The lifting boom of a glazing trolley has two side rails of 40 x 80 mm steel tube that end, open and square, 28 mm behind the boom's pivot axis. The mast's flat front face is 52 mm behind the same axis. As the boom swings from 20 degrees below level to 50 above, an operator's finger could be caught between rail end and mast. Design the piece that closes one rail's end and removes that trap at every angle. It carries no working load but stands outdoors; each boom has two, so 200 are needed a year.

A square end opens and closes its gap to the mast as the boom turns, and that is what traps a finger. An arc centred on the pivot keeps the gap constant.

The rail's own corners already swing at a radius of 48.8 mm (28 and 40 mm from the pivot), so I draw the arc through them. The gap to the mast is then 52 - 48.8 = 3.2 mm at every angle, too narrow for a finger.

The piece is a segment 80 mm high and about 21 mm deep. Plasma-cut from 40 mm mild steel plate, it fills the rail's whole width in one piece, with nothing to fold or box in. It weighs under 0.4 kg, close to the pivot, so the solid steel costs the lift almost nothing. Welded on, it also keeps water out of the tube.

The model, in OpenSCAD:

```openscad
// Boom tail. Closes the rail's rear end with an arc about the pivot, which is the origin.

$fn = 96;

BOOM_RAIL = [40, 80, 6];
BOOM_TAIL = 28;
TAIL_RADIUS = norm([BOOM_TAIL, BOOM_RAIL[1] / 2]);  // about the pivot: the gap to the mast stays 3 mm, too narrow for a finger
TAIL_ANGLE = atan2(BOOM_RAIL[1] / 2, BOOM_TAIL);  // from the centreline to a corner

linear_extrude(BOOM_RAIL[0])
    polygon([
        for (i = [0 : $fn])
            let (a = 180 + TAIL_ANGLE * (2 * i / $fn - 1))
            TAIL_RADIUS * [cos(a), sin(a)]
    ]);
```
